We need the pin that joins a levelling rod to the cast rocker of a robot arm. Its datum is the outer face of the rocker's eye, with distances counted inward. The eye has a 20 mm H7 bore, 28 mm long, and four M4 threads on a 30 mm circle in that outer face.

The rod's spherical end sits on the far side. Its ball has a 12 mm bore, is 16 mm wide, and is centred 78 mm from the datum. The ball must be held firmly on the pin while the rod tilts round it, and its free side can be reached with a key.

The rod is already in position when the pin goes in, so the pin can enter only from the outer face. The rod pulls with 0.7 kN, in either direction. Output is 300 robots a year, one pin in each.

The pin must pass through the eye and then through the ball, so it only gets thinner from its flange onward: 38 mm, 20 mm, 12 mm. That makes it a simple turned piece.

The flange is 8 mm thick and takes four M4 screws on the outer face. The 20 mm body fills the eye and carries on to a shoulder at 70 mm, where the ball seats. It overhangs the eye by 50 mm to the ball's middle, but it has 0.02 to 0.04 mm of play in the bore and may not touch it under load, so the lever counts from the flange: 700 N × 78 mm over a 20 mm section is 70 MPa, easy for 42CrMo4, and the ball sags by only about 0.07 mm.

The shoulder has a 1.5 mm chamfer to leave the rod end room to tilt. The 12 mm journal is 15.7 mm long, 0.3 mm less than the ball, so a washer under an M6 screw in the pin's end clamps the ball and not the pin.

The part in CadQuery (millimetres):

```python
"""Rocker pin."""

import math
import cadquery as cq

PITCH = {3: 0.5, 4: 0.7, 5: 0.8, 6: 1, 8: 1.25, 10: 1.5, 12: 1.75, 14: 1.5, 16: 2, 20: 1.5, 30: 1.5}
CLEAR = {3: 3.4, 4: 4.5, 5: 5.5, 6: 6.6, 8: 9, 10: 11, 12: 13.5, 16: 18}
TAP_DRILL = {3: 2.5, 4: 3.3, 5: 4.2, 6: 5, 8: 6.8, 10: 8.5, 12: 10.2, 14: 12.5, 16: 14}
DRILL_POINT = 140

UPPER_ROD_Y = -102
PLAY = 0.02                                     # of pilots and slip fits, off the shaft
EYE_BORE = 20
PIN_FLANGE_D, PIN_FLANGE_T = 38, 8
BALL_BORE = 12
BALL_W = 16
FRONT_EYE_Y = (-180, -152)

# z = 0 where its flange seats, and the ball's middle at z = reach
reach = UPPER_ROD_Y - FRONT_EYE_Y[0]
shoulder = reach - BALL_W / 2
top = shoulder + BALL_W - 0.3
flange_r = PIN_FLANGE_D / 2
body_r = (EYE_BORE - PLAY) / 2
journal_r = (BALL_BORE - PLAY) / 2

pin = (
    cq.Workplane("XZ")
    .polyline([
        (0, -PIN_FLANGE_T),
        (flange_r - 0.8, -PIN_FLANGE_T),
        (flange_r, -PIN_FLANGE_T + 0.8),
        (flange_r, -0.8),
        (flange_r - 0.8, 0),
        (body_r, 0),
        (body_r, shoulder - 1.5),
        (body_r - 1.5, shoulder),
        (journal_r, shoulder),
        (journal_r, top - 0.5),
        (journal_r - 0.5, top),
        (0, top),
    ])
    .close()
    .revolve(360, (0, 0), (0, 1))
)

# Clearance holes through the flange
bolt_holes = (
    cq.Workplane("XY", origin=(0, 0, -PIN_FLANGE_T - 0.5))
    .polarArray(15, 45, 360, 4)
    .circle(CLEAR[4] / 2)
    .extrude(PIN_FLANGE_T + 1.5)
)

# Tapped hole in the end of the journal
d, depth = 6, 12
core = TAP_DRILL[d] / 2
drilled = depth + 3 * PITCH[d]
thread = (
    cq.Workplane("XZ", origin=(0, 0, top))
    .polyline([
        (0, 0.5),
        (d / 2, 0.5),
        (d / 2, -depth),
        (core, -depth),
        (core, -drilled),
        (0, -drilled - core / math.tan(math.radians(DRILL_POINT / 2))),
    ])
    .close()
    .revolve(360, (0, 0), (0, 1))
)

result = pin.cut(bolt_holes).cut(thread)
```
